Two water trays hang under the ceiling of a warm, moist incubator chamber and slide out forwards for refilling, each on a pair of rails; four rails a machine make 2,400 a year. Measured from a tray's centreline and the ceiling's underside, the tray's walls are at ±25 mm and its outward lips end at ±32 mm, with their undersides 14 mm and their tops 13 mm down, and the tray is 266 mm long with its rear against the chamber's back wall. A full tray weighs 8 N, but drawn out 200 mm it loads the front end of each rail with about 9 N, and the chamber's air has to cross the water to pick up moisture.

A rail must carry the tray's lip and still let air through to the water. It is a Z of 1 mm 304 stainless, laser-cut, bent twice and passivated against the constant damp.

The lower lip, 7 mm wide, reaches under the tray's lip. There is 1.3 mm free on either side of the tray's lip and wall, so the tray slides easily. The lips overlap by 5.7 mm, and by 4.4 mm with the tray pushed fully to the other side.

The upper flange, 14 mm wide, points away from the tray. In a C section the lower lip would lie beneath it and block the spot-welding electrode.

Six slots of 34 x 5 mm pierce the upright, opening about 990 mm². They lie 5 to 10 mm below the ceiling, above the tray's rim, so the tray does not cover them. The rail is 258 mm long and the bridges between slots are 7 mm wide.

CAD program (CadQuery, mm):

```python
"""Water rail. X = 0 is the upright's face towards the tray, 33.3 mm from the tray's centreline, and the tray lies towards -X.
Y = 0 is the middle of the tray's length when it is pushed in, and Z = 0 is the ceiling's underside."""

import cadquery as cq

T = 1
CEILING = 313
BACK = 281
WATER_Y = 15
WATER_Z = 254
WATER_H = 46
WATER_LIP = 7
RAIL_SLOT = (34, 5, 41)


def make_water_rail():
    """The chamber's air crosses the water through its slots."""
    drop, half = CEILING - WATER_Z - WATER_H + T, (BACK - WATER_Y) / 2 - 4
    near = cq.selectors.NearestToPointSelector
    rail = (
        cq.Workplane("XZ")
        .polyline([
            (14, 0), (0, 0), (0, -drop), (-WATER_LIP, -drop),
            (-WATER_LIP, -drop - T), (T, -drop - T), (T, -T), (14, -T),
        ])
        .close()
        .extrude(half, both=True)
        .edges(near((T, 0, -T)) + near((0, 0, -drop)))
        .fillet(T)
        .edges(near((0, 0, 0)) + near((T, 0, -drop - T)))
        .fillet(2 * T)
    )
    slots = (
        cq.Workplane("YZ", origin=(0, 0, -(drop + T) / 2))
        .rarray(RAIL_SLOT[2], 1, 6, 1)
        .slot2D(*RAIL_SLOT[:2])
        .extrude(T)
    )
    return rail.cut(slots)


result = make_water_rail()
```
